A small camera tilts inside a dry glass dome. Design the upright that carries its axle; one stands on each side, and one of them also holds the gear motor.

Sizes in mm from the tilt axis and the camera's middle plane:
- The axle's shoulder is 20 out, and a gear turns from 28 outward. Bearing: 685 (5 × 11 × 5).
- The base plate's face is 85 behind the axis. Its M3 screws come from behind, 23 out and ±6.5 from the centre line, and reach 5 in.
- The motor's axis is 25 behind the tilt axis. Its gearbox is 12 wide and 10 along the upright, with a 4 mm boss and M1.6 threads 2.2 deep at ±4.5 across.
- Two 3 mm pins on the gear, at radius 15.5 and 34.25° either side of the view, reach in to 23 out. They must strike the upright at 92° of tilt.

The camera weighs 35 g; a stalled motor turns the gear with 1 N m and, at a lever of 9.2 mm, presses a pin on the upright's edge with 109 N. Twenty a year.

The pins settle the width. At 92° of tilt a pin's centre is 126.25° from straight ahead, 12.5 mm off the centre line. Take off its 1.5 mm radius and the edge must lie at 11 mm, so the upright is 22 mm wide.

It is 6 mm thick, which leaves 2 mm to the gear. The bearing goes in from the inner face, 5 mm deep, against a 1 mm lip that keeps it from moving outward.

The motor's pocket is 12.5 × 14.5 mm. The 1.25 mm of play round the gearbox clears the 2.5 mm corner radii that the cutter leaves. Its floor is 1.2 mm thick, so a 3 mm long M1.6 screw still finds 1.8 mm of thread.

I mill it from 6061-T6 flat bar and tap two M3 holes in the foot. Turned round, the same piece serves the other side, where the pocket stays empty.

The part in CadQuery (millimetres):

```python
"""Tilt fork.

The origin lies on the tilt axis in the outer face, 26 out from the camera's middle plane; x points ahead and z inward.
"""

import cadquery as cq

PILOT_LENGTH = 100
SPIGOT = 16
PILOT_BEZEL_T = 4
MODULE = 0.5
PINION_TEETH = 20
WHEEL_TEETH = 80
GEAR_CENTRES = MODULE * (PINION_TEETH + WHEEL_TEETH) / 2
FORK_T = 6
FORK_WIDTH = 22
FORK_FLOOR = 1.2
FORK_SCREW = 6.5
TILT_BASE_T = 3
TILT_Z = PILOT_BEZEL_T
FORK_LENGTH = TILT_Z + PILOT_LENGTH - SPIGOT - TILT_BASE_T
MOTOR_SCREW = 4.5
PITCH = {2: 0.4, 3: 0.5, 4: 0.7, 5: 0.8, 6: 1, 8: 1.25, 10: 1.5}
TAP_DRILL = {2: 1.6, 3: 2.5, 4: 3.3, 5: 4.2, 6: 5, 8: 6.8, 10: 8.5}
CLEARANCE = {1.6: 1.8, 3: 3.4, 4: 4.5, 5: 5.5, 6: 6.6, 8: 9, 10: 11}
N7 = 0.005
TILT_BEARING = (5, 11, 5)  # 685


def make_tilt_fork():
    top = cq.Workplane("XY", origin=(0, 0, FORK_T))
    end = cq.Workplane("YZ", origin=(-FORK_LENGTH, 0, FORK_T / 2))
    screws = [(s * FORK_SCREW, 0) for s in (-1, 1)]

    gearbox = (
        cq.Workplane("XY", origin=(-GEAR_CENTRES, 0, FORK_FLOOR))
        .rect(12.5, 14.5)
        .extrude(FORK_T)
        .edges("|Z")
        .fillet(2.5)
    )  # N20 gearbox

    return (
        cq.Workplane("XY")
        .moveTo(-FORK_LENGTH, -FORK_WIDTH / 2)
        .lineTo(0, -FORK_WIDTH / 2)
        .threePointArc((FORK_WIDTH / 2, 0), (0, FORK_WIDTH / 2))
        .lineTo(-FORK_LENGTH, FORK_WIDTH / 2)
        .close()
        .extrude(FORK_T)
        .copyWorkplane(top)
        .pushPoints([(0, 0)])
        .cboreHole(9, TILT_BEARING[1] - 2 * N7, TILT_BEARING[2])
        .cut(gearbox)
        .copyWorkplane(top)
        .pushPoints([(-GEAR_CENTRES, 0)])
        .hole(4.2)
        .copyWorkplane(top)
        .pushPoints([(-GEAR_CENTRES, s * MOTOR_SCREW) for s in (-1, 1)])
        .hole(CLEARANCE[1.6])
        .copyWorkplane(end)
        .pushPoints(screws)
        .circle(3 / 2)
        .cutBlind(7)
        .copyWorkplane(end)
        .pushPoints(screws)
        .circle(TAP_DRILL[3] / 2)
        .cutBlind(7 + 3 * PITCH[3])
    )


result = make_tilt_fork()
```
